- Turns on a welding robot's vertical first axis and carries its shoulder; 300 a year.
- Datum: that axis and the foot's underside; x forward, y left, z up.
- Reducer below: face z 215, 186 mm pilot, eight M8 on 204.
- Above it on the axis: a gear 160 across up to z 242, a 78 × 10 bearing at z 246, a 72 × 8 seal at z 258, and a 50 mm sleeve that stands still, up to z 276, with a 33 mm cable bundle in it.
- First motor, shaft down: x −99, face z 284, 110 pilot, four M8 on 145.
- Shoulder axis along y: x 170, z 405. Motor face y 22, same pattern. Reducer face y −54, 168 pilot, sixteen M8 on 186. Peak torque 1,900 N·m.
- Cables leave by four M16 glands above and an M32 gland on the right.
- Brackets left and right at z 260; a 28 mm stop peg below at x 180; two 50 mm shoulder buffers; an M12 lifting eye.

Two drive axes at right angles, a cable room and several bracket seats have to hold together under 1,900 N·m. One ductile iron casting does this without joints, and 300 a year pays for a pattern.

It is sand cast on its side, parted on the plane y = 0, with 1.5° draft. A core forms the cable pocket over the first axis and leaves through the hatch on top, which then takes the gland plate. The pocket's left and right walls are at least 11 mm thick.

The shoulder is a barrel 222 mm across, just outside the reducer's bolt circle. Its left side is recessed so that the front of the motor sits inside. The motor's 110 mm pilot bore runs right through the web, so it can be ground in line with the 168 mm reducer seat.

A cast lug in front carries one shoulder buffer, and the right-hand pad takes the post for the other. Three tapped holes through the disc hold the casting down for milling and are plugged afterwards.

The part in build123d (millimetres):

```python
"""Turret."""

import functools
import math
from collections import namedtuple
from build123d import *

J2_X, J2_Z = 170, 405  # the shoulder, from the J1 axis and the mounting face
J2_RANGE = (-80, 145)
DRAFT, STOCK = 1.5, 3  # of the sand castings
SLOPE = math.tan(math.radians(DRAFT))
LEAD_IN = 0.5
FLOAT = 1  # end room of a support bearing's outer ring: the reducer locates the shaft
PITCH = {3: 0.5, 4: 0.7, 5: 0.8, 6: 1, 8: 1.25, 10: 1.5, 12: 1.75, 16: 2}
TAP_DRILL = {3: 2.5, 4: 3.3, 5: 4.2, 6: 5, 8: 6.8, 10: 8.5, 12: 10.2, 16: 14}
CLEAR = {3: 3.4, 4: 4.5, 5: 5.5, 6: 6.6, 8: 9, 10: 11, 12: 13.5, 16: 18}
COUNTERBORE = {3: 6, 4: 8, 5: 9.5, 6: 11, 8: 15, 10: 18, 12: 20, 16: 32}
POINT, HSS_POINT = 0.182, 0.3  # height of a 140 and of a 118 degree drill point, by its diameter
NORMAL = {"+X": (1, 0, 0), "-X": (-1, 0, 0), "+Y": (0, 1, 0), "-Y": (0, -1, 0), "+Z": (0, 0, 1), "-Z": (0, 0, -1)}
Holes = namedtuple("Holes", "kind plane points size depth sunk", defaults=[0])  # kind: tap, tap through, gland, clear, drill, ream, ream to point, ream through
Bore = namedtuple("Bore", "plane steps")  # steps: (diameter, depth) or (diameter, depth, FIT), widest first
FIT = "H7"
Servo = namedtuple("Servo", "frame flange stator brake cap brake_d cap_d pilot pilot_h pcd screw shaft shaft_l key")
Cycloid = namedtuple("Cycloid", "od flange pcd screws screw spigot spigot_l carrier out out_pcd out_screws out_screw gear dowel_at")  # dowel_at: degrees from the first screw


def facing(way, x=0, y=0, z=0):
    """The plane through a point that looks along +X, -Y and so on."""
    return Plane((x, y, z), (0, 1, 0) if way[1] == "X" else (1, 0, 0), NORMAL[way])


def ring(pcd, count, start=0):
    return [(pcd / 2 * math.cos(a), pcd / 2 * math.sin(a)) for a in (math.radians(start + 360 * k / count) for k in range(count))]


def grid(width, height):
    return [(u * width / 2, v * height / 2) for u, v in ((1, 1), (-1, 1), (-1, -1), (1, -1))]


def polar(radius, degrees):
    return ring(2 * radius, 1, degrees)[0]


SERVO_130 = Servo(130, 14, 150, 198, 233, 108, 74, 110, 6, 145, 8, 22, 55, 8)  # 2 kW, J1 and J2
J2_GEAR = Cycloid(204, 18, 186, 16, 8, 168, 28, 140, 38, 100, 10, 10, 38, 78.75)
OVERRUN, MASTER_D = 2, 6  # degrees from a range's end to its buffer; the pin that sets the zero of J1, J2 and J3
STOP_R = 180
J1_CASE_D = 186
J1_SPIGOT_L = 7
J1_MASTER_R = 149
PEG_D = 28
PEG_PILOT = 12
DISC_R, DISC_Z, DISC_RIM, DISC_TOP = 163, 215, 229, 256
BARREL_R, BARREL_RECESS, CHEEK_Y = 111, 98, 90
J2_MOTOR_Y, J2_CASE_Y = 22, -54
J1_MODULE, J1_TEETH, J1_PINION_TEETH = 2, 78, 21
J1_MOTOR_X, J1_MOTOR_Z = -J1_MODULE * (J1_TEETH + J1_PINION_TEETH) / 2, 284
J1_BEARING_Z = 246
J1_SEAL_Z = 258
POCKET_FLOOR = 272
EYE_X = 96
EYE_Y = -26
EYE_Z = 519
SHELF_Z, SHELF_PAD = 260, (-125, -45, 130)  # the spool bracket's seat: rear, front and left edge
J1_MOTOR_SEAT, SHELF_SEAT = (-82, 66, -82, 76, 10), (SHELF_PAD[0] - 10, SHELF_PAD[1] + 6, 71, 140, 10)
MEDIA_PAD, MEDIA_SEAT = (-135, -38, -140), (-145, -32, -150, -71, 10)  # opposite it, for the media bracket and the buffer post
J2_BUFFER_L = 40
BUFFER_POST_AT = (-68, -112)
ARM_AT_STOP = Pos(J2_X, 0, J2_Z) * Rot(0, J2_RANGE[1] + OVERRUN, 0)
LUG_SEAT, LUG_FROM, LUG_TO, LUG_Y = Vector(75 + J2_BUFFER_L, -122, 122), 92, 160, -152  # as the arm stands there
LUG_TAP = Holes("tap", Plane(ARM_AT_STOP * Pos(LUG_SEAT) * Rot(0, 0, DRAFT) * facing("-X").location), [(0, 0)], 10, 20)
BUFFER_POST_TAP = Holes("tap", facing("+Z", z=SHELF_Z), [BUFFER_POST_AT], 10, 18)
UPRIGHT = [(-45, 222), (79, 469), (J2_X, J2_Z), (212, 304), (130, 222)]
POCKET_ROOF = 358
TURRET_POCKET = [(-7, POCKET_FLOOR, 4), (128, POCKET_FLOOR, 8), (128, 296, 8), (78, 335, 30), (60, POCKET_ROOF, 8), (36, POCKET_ROOF, 6)]
HATCH_Z = 370
HATCH_L = 64
HATCH_W = 92
HATCH_WINDOW = (52, 70)
HATCH_SEAT = (-HATCH_L / 2 - 12, HATCH_L / 2 + 2, -HATCH_W / 2 - 10, HATCH_W / 2 + 10, 10)
HATCH_TAPS = Holes("tap", facing("+Z", z=HATCH_Z), grid(40, 81), 4, 9)
TURRET_CENTRE = Bore(facing("-Z", z=DISC_Z), [(J1_CASE_D, J1_SPIGOT_L + 1, FIT), (166, J1_BEARING_Z - 2 - DISC_Z), (78, J1_BEARING_Z + 10 + FLOAT - DISC_Z, FIT), (72, J1_SEAL_Z + 8 - DISC_Z, FIT), (54, J1_MOTOR_Z + 2 - DISC_Z)])
J1_MOTOR_BORE = Bore(facing("+Z", x=J1_MOTOR_X, z=J1_MOTOR_Z), [(SERVO_130.pilot, 7, FIT), (52, 62)])
J1_CASE_TAPS = Holes("tap", facing("-Z", z=DISC_Z), ring(204, 8, 22.5), 8, 16)
J1_MOTOR_TAPS = Holes("tap", J1_MOTOR_BORE.plane, ring(SERVO_130.pcd, 4, 45), 8, 18)
TURRET_FIXTURE_HOLES = Holes("tap through", facing("-Z", z=DISC_Z), [(-14, 130), (36, 126), (-20, -130)], 8, 34)  # hold it down on the mill, and are plugged afterwards
J1_CASE_DOWEL = Holes("ream", facing("-Z", z=DISC_Z), [(102, 0)], 8, 12)
TURRET_MASTER = Holes("ream through", facing("-Z", z=DISC_Z), [(0, J1_MASTER_R)], MASTER_D, 24)
STOP_PIN_SEAT = Bore(facing("-Z", x=STOP_R, z=DISC_Z), [(PEG_D, PEG_PILOT, FIT)])
STOP_PIN_TAP = Holes("tap", STOP_PIN_SEAT.plane.offset(-PEG_PILOT), [(0, 0)], 12, 21)
J2_MOTOR_BORE = Bore(facing("+Y", J2_X, J2_MOTOR_Y + STOCK + 1, J2_Z), [(184, STOCK + 1), (SERVO_130.pilot, J2_MOTOR_Y + STOCK + 3, FIT)])
J2_CASE_BORE = Bore(facing("-Y", J2_X, J2_CASE_Y, J2_Z), [(J2_GEAR.spigot, J2_GEAR.spigot_l + 3, FIT)])
J2_MOTOR_TAPS = Holes("tap", facing("+Y", J2_X, J2_MOTOR_Y, J2_Z), ring(SERVO_130.pcd, 4, 45), 8, 18)
J2_CASE_TAPS = Holes("tap", J2_CASE_BORE.plane, ring(J2_GEAR.pcd, J2_GEAR.screws, 90 - J2_GEAR.dowel_at), 8, 20)
J2_CASE_DOWEL = Holes("ream", J2_CASE_BORE.plane, [polar(J2_GEAR.pcd / 2, 90)], J2_GEAR.screw, 12)
J2_DRAIN_TAP = Holes("tap", J2_MOTOR_TAPS.plane, [(0, 78)], 6, 9, 46)  # the grease comes through the reducer from the arm's hub
J1_GREASE = Holes("tap through", facing("+Z", z=DISC_TOP - 4), [(-16, -78)], 6, 8)  # fill, over the centre gear; the drain is in the base
J1_GREASE_SPOTS = [Bore(facing("+Z", x, y, DISC_TOP + 2), [(16, 6)]) for x, y in J1_GREASE.points]
LOOM_ANCHOR, ANCHOR_SEAT_D = Holes("gland", facing("-Y", 40, J2_CASE_Y, 322), [(0, 0)], 32, 13), 50
EYE_TAP = Holes("tap", facing("+Z", z=EYE_Z), [(EYE_X, EYE_Y)], 12, 23)
SHELF_TAPS = Holes("tap", facing("+Z", z=SHELF_Z), [(-60, 113), (-110, 113), (-85, 88)], 8, 16)
MEDIA_TAPS = SHELF_TAPS._replace(points=[(-118, -131), (-118, -109)])


def segments(points, closed=True):
    """Lines and arcs (start, end, middle or None) through corners (u, v) or (u, v, radius); a negative radius is a chamfer."""
    ends = []
    for k, corner in enumerate(points):
        here, size = Vector(*corner[:2]), corner[2] if len(corner) > 2 else 0
        if not size:
            ends.append((here, here, None))
            continue
        back, on = ((Vector(*points[j % len(points)][:2]) - here).normalized() for j in (k - 1, k + 1))
        half = math.acos(back.dot(on)) / 2
        leg = size / math.tan(half) if size > 0 else -size
        ends.append((here + back * leg, here + on * leg, here + (back + on).normalized() * (size / math.sin(half) - size) if size > 0 else None))
    links = [(a[1], b[0], None) for a, b in zip(ends, ends[1:] + ends[:1])]
    path = [part for pair in zip(ends, links) for part in pair][: None if closed else -1]
    return [(a, b, middle) for a, b, middle in path if (b - a).length > 1e-6]


def outline(points, plane=Plane.XY):
    with BuildSketch(plane) as sketch:
        with BuildLine():
            for a, b, middle in segments(points):
                Line(a, b) if middle is None else ThreePointArc(a, middle, b)
        make_face()
    return sketch.sketch


def section_plane(plane):
    """The plane that holds the radius and the axis of what is turned about the normal of another."""
    return Plane(plane.origin, plane.x_dir, -plane.y_dir)


def turned(profile, plane=Plane.XY, mode=Mode.ADD):
    """Revolves (radius, height) corners about the plane's normal."""
    revolve(outline(profile, section_plane(plane)), Axis(plane.origin, plane.z_dir), mode=mode)


def rod(d, low, high, plane=Plane.XY, mode=Mode.ADD):
    with Locations(plane.offset(min(low, high))):
        Cylinder(d / 2, abs(high - low), align=(Align.CENTER, Align.CENTER, Align.MIN), mode=mode)


def prism(points, plane, amount, mode=Mode.ADD, taper=0):
    extrude(outline(points, plane), amount=abs(amount), dir=plane.z_dir * math.copysign(1, amount), taper=taper, mode=mode)


def rectangle(u0, u1, v0, v1, radius=0):
    return [(u0, v0, radius), (u1, v0, radius), (u1, v1, radius), (u0, v1, radius)]


def drafted(points, near, far):
    """A side view (x, z) drawn out to both sides of the parting y = 0, with draft."""
    for reach in (near, far):
        if reach:
            prism(points, Plane.XZ, -reach, taper=DRAFT)


def drill_depth(holes):
    """How deep the drill's full diameter goes. In a tapped hole, sunk is the depth of a passage behind the thread."""
    if holes.kind == "tap":
        return holes.sunk or holes.depth + 2.5 * PITCH[holes.size]
    return holes.depth + (holes.kind == "ream")


def hole_profile(holes):
    size, depth, deep = holes.size, holes.depth, drill_depth(holes)
    if holes.kind == "tap":
        wall = [(size / 2, 0), (size / 2, -depth), (TAP_DRILL[size] / 2, -depth), (TAP_DRILL[size] / 2, -deep)]
        return [(0, 0), *wall, (0, -deep - POINT * TAP_DRILL[size])]
    if holes.kind == "ream":
        return [(0, 0), (size / 2, 0), (size / 2, -depth), (size / 2 - 0.1, -depth), (size / 2 - 0.1, -deep), (0, -deep - POINT * (size - 0.2))]
    if holes.kind == "ream to point":
        return [(0, 0), (size / 2, 0), (size / 2, -depth), (size / 2 - 0.1, -depth), (0, -depth - HSS_POINT * (size - 0.2))]
    radius = (CLEAR[size] if holes.kind == "clear" else size) / 2
    mouth = [(COUNTERBORE[size] / 2, 0), (COUNTERBORE[size] / 2, -holes.sunk), (radius, -holes.sunk)] if holes.sunk else [(radius, 0)]
    return [(0, 0), *mouth, (radius, -depth), (0, -depth)]


def drilled(*patterns):
    tools = []
    for holes in patterns:
        tool = Solid.revolve(outline(hole_profile(holes), Plane.XZ).face(), 360, Axis.Z)
        tools += [holes.plane.location * Pos(u, v) * tool for u, v in holes.points]
    add(tools, mode=Mode.SUBTRACT)


def bored(*bores):
    """Stepped bores; each fit has a lead-in."""
    for bore in bores:
        profile, top = [(0, 0)], 0
        for d, depth, *fit in bore.steps:
            profile += [(d / 2 + LEAD_IN, -top), (d / 2, -top - LEAD_IN)] if fit else [(d / 2, -top)]
            profile.append((d / 2, -depth))
            top = depth
        turned([*profile, (0, -top)], bore.plane, Mode.SUBTRACT)


def faced(plane, points, stock=12):
    """Takes off what stands above the plane, inside an outline."""
    prism(points, plane, stock, Mode.SUBTRACT)


def stop_lug():
    """Seen from the side, at the parting."""
    top, foot = ((ARM_AT_STOP * Pos(LUG_SEAT.X + LUG_SEAT.Y * SLOPE, 0, along)).position for along in (LUG_FROM, LUG_TO))
    return [(60, foot.Z), (foot.X, foot.Z), (top.X, top.Z, 6), (100, top.Z, 10)]


@functools.cache
def turret_skin():
    with BuildPart() as upright:
        with BuildSketch(Plane.XZ) as side:
            with Locations((J2_X, J2_Z)):
                Circle(BARREL_R)
            rear, tangent = UPRIGHT[0], math.hypot(J2_X - UPRIGHT[0][0], J2_Z - UPRIGHT[0][1])
            slope = math.atan2(J2_Z - rear[1], J2_X - rear[0]) + math.asin(BARREL_R / tangent)
            touch = (J2_X - BARREL_R * math.sin(slope), J2_Z + BARREL_R * math.cos(slope))
            Polygon(rear, *UPRIGHT[:0:-1][:-1], touch, align=None)
        extrude(side.sketch, amount=CHEEK_Y, dir=(0, 1, 0), taper=DRAFT)
        extrude(side.sketch, amount=STOCK - J2_CASE_Y, dir=(0, -1, 0), taper=DRAFT)
        fillet(upright.faces().sort_by(Axis.Y)[-1].edges().filter_by(lambda e: e.bounding_box().max.Z > J2_Z), 4)
    with BuildPart() as skin:
        turned([(0, DISC_Z - 7), (DISC_R, DISC_Z - 7), (DISC_R, DISC_RIM, 6), (112, DISC_TOP - 3, 40), (0, DISC_TOP)])
        prism([(0, DISC_Z - 5.5), (170, DISC_Z - 2), (170, 300), (-170, 300), (-170, DISC_Z - 2)], facing("+X", x=-170), 340, Mode.INTERSECT)  # draft
        add(upright.part)
        turned([(0, 228), (51, 228), (51, 234), (39, 250, 30), (11, 326, 6), (0, 328)], facing("+Z", 70, CHEEK_Y - 4))  # gusset
        drafted([(EYE_X - 31, 440), (J2_X, 440), (J2_X, EYE_Z + STOCK, 3), (EYE_X - 24, EYE_Z + STOCK, 9)], 0, J2_CASE_Y + 2)
        with BuildPart() as pad:
            drafted(rectangle(J1_MOTOR_X - 70, J1_MOTOR_X + 92, DISC_Z - 4, J1_MOTOR_Z + 4), 69, -69)
            fillet(pad.edges().filter_by(lambda e: abs(e.center().Y) > 68 and e.bounding_box().size.Z > 50), 16)
        drafted(rectangle(-HATCH_L / 2, HATCH_L / 2 + 8, POCKET_FLOOR, HATCH_Z + STOCK), HATCH_W / 2, -HATCH_W / 2)
        for rear, front, edge in (SHELF_PAD, MEDIA_PAD):
            drafted(rectangle(rear, front, DISC_Z - 5, SHELF_Z + 5, 4), edge, 0)
        drafted(rectangle(130, STOP_R + 24, DISC_Z - 3, DISC_Z + 44, 5), 24, -24)
        drafted(stop_lug(), 0, LUG_Y)
        turned([(0, J2_MOTOR_Y + STOCK), (BARREL_RECESS - 2, J2_MOTOR_Y + STOCK, 3), (BARREL_RECESS, CHEEK_Y), (0, CHEEK_Y)], facing("+Y", J2_X, z=J2_Z), Mode.SUBTRACT)
        turned([(0, 1), (62, 1, 8), (64, 22), (78, 22, 2), (80, 60), (0, 60)], facing("-Y", J2_X, z=J2_Z), Mode.SUBTRACT)
    return skin.part


def hatch_core(low, high):
    with BuildPart() as core:
        drafted(rectangle(-HATCH_WINDOW[0] / 2, HATCH_WINDOW[0] / 2, low, high), HATCH_WINDOW[1] / 2, -HATCH_WINDOW[1] / 2)
    return core.part


@functools.cache
def turret_room():
    with BuildPart() as room:
        drafted(TURRET_POCKET, CHEEK_Y - 11, J2_CASE_Y + 11)
        add(hatch_core(J1_MOTOR_Z, HATCH_Z + STOCK + 1))
        drafted(rectangle(0, 48, 300, POCKET_ROOF + 1), HATCH_WINDOW[1] / 2 - 1, 1 - HATCH_WINDOW[1] / 2)  # leaves no fin between the two
    return room.part


with BuildPart() as turret:
    add(turret_skin())
    add(turret_room(), mode=Mode.SUBTRACT)
    faced(facing("-Z", z=DISC_Z), rectangle(-210, 210, -200, 200))
    faced(J1_MOTOR_BORE.plane, rectangle(*J1_MOTOR_SEAT), 6)
    for seat in (SHELF_SEAT, MEDIA_SEAT):
        faced(facing("+Z", z=SHELF_Z), rectangle(*seat), 6)
    faced(facing("+Z", z=EYE_Z), rectangle(60, 190, -70, 20))
    faced(HATCH_TAPS.plane, rectangle(*HATCH_SEAT), 14)
    rod(2 * BARREL_R + 4, 0, STOCK, J2_CASE_BORE.plane, Mode.SUBTRACT)
    bored(TURRET_CENTRE, STOP_PIN_SEAT, J1_MOTOR_BORE, J2_MOTOR_BORE, J2_CASE_BORE, *J1_GREASE_SPOTS)
    rod(ANCHOR_SEAT_D, 0, STOCK, LOOM_ANCHOR.plane, Mode.SUBTRACT)
    drilled(TURRET_FIXTURE_HOLES, J1_CASE_TAPS, J1_MOTOR_TAPS, STOP_PIN_TAP, J2_MOTOR_TAPS, J2_CASE_TAPS, J2_DRAIN_TAP, J1_GREASE, EYE_TAP, SHELF_TAPS, MEDIA_TAPS)
    drilled(J1_CASE_DOWEL, J2_CASE_DOWEL, TURRET_MASTER, LUG_TAP, BUFFER_POST_TAP, HATCH_TAPS, LOOM_ANCHOR)

result = turret.part
```
